A fitter reaches a shaft coupling through a round hole in an aluminium housing. Between services the hole must be shut against dust, and whatever shuts it must come out and go back many times without loose screws.

- Hole: 14 mm in diameter, square to a flat 24 mm wide; the wall is 5.7 mm thick at the hole's centreline.
- Below it, a 19 mm coupling turns at 1,500 rpm; its surface is 7.2 mm under the flat.
- No load but the fitter's thumb; room air, indoors.
- It must not shed particles or scratch the black anodised hole.
- The maker needs 200 a year and won't pay for a mould.

A press-in plug needs no screws. To survive repeated fitting it must spring rather than scrape, so I choose acetal, which is slippery and elastic, and turn it from black rod.

The skirt goes 4 mm into the hole and stays 3.2 mm above the coupling. It is hollowed to 12 mm, which leaves a wall of about 1 mm at the bead. The bead is 14.1 mm across, 0.1 mm over the hole, and only that band grips. Above it the skirt is 13.8 mm, so it doesn't rub. A taper from 13.4 mm leads it in.

The head is 20 mm across and 2.3 mm thick, and fits on the 24 mm flat. It rests there out to a diameter of 16.5 mm, which covers the edge of the hole by 1.25 mm all round. The top is faced last, with the part held in soft jaws.

A head that lay on the flat right out to its rim would have no gap under it and give the fitter no hold to take the cap out. So outside the 16.5 mm the underside is cut back by 1 mm, and fingernails or a plastic blade get under a lip 1.75 mm wide and 1.3 mm thick. Its rim is square, because a slope would shed the fingers and thin the lip.

CAD program (build123d, mm):

```python
"""Access cap."""

from build123d import *

ACCESS_D = 14
PLUG_D = 16.5
PLUG_T = 2.3
LIP_D, LIP_GAP = 20, 1  # fingernails or a plastic blade get under it
PLUG_GRIP, PLUG_BORE, BEAD_D, WAIST_D, WAIST_L = 4, 12, ACCESS_D + 0.1, ACCESS_D - 0.2, 2  # a bead on a springy wall


def polygon(corners, r=0):
    if sum(a[0] * b[1] - a[1] * b[0] for a, b in zip(corners, [*corners[1:], corners[0]])) < 0:
        corners = corners[::-1]
    with BuildSketch() as s:
        Polygon(*corners, align=None)
        if r:
            fillet(s.vertices(), r)
    return s.sketch


def turn_upright(profile, mode=Mode.ADD):
    """Revolves (z, diameter) corners about the z axis."""
    revolve(Plane.XZ * polygon([(d / 2, z) for z, d in profile]), Axis.Z, mode=mode)


with BuildPart() as p:
    turn_upright([(0, 0), (0, PLUG_BORE), (-PLUG_GRIP, PLUG_BORE), (-PLUG_GRIP, ACCESS_D - 0.6), (1 - PLUG_GRIP, BEAD_D), (-WAIST_L, BEAD_D), (-WAIST_L, WAIST_D), (0, WAIST_D),
                  (0, PLUG_D), (LIP_GAP, PLUG_D), (LIP_GAP, LIP_D), (PLUG_T, LIP_D), (PLUG_T, 0)])

result = p.part
```
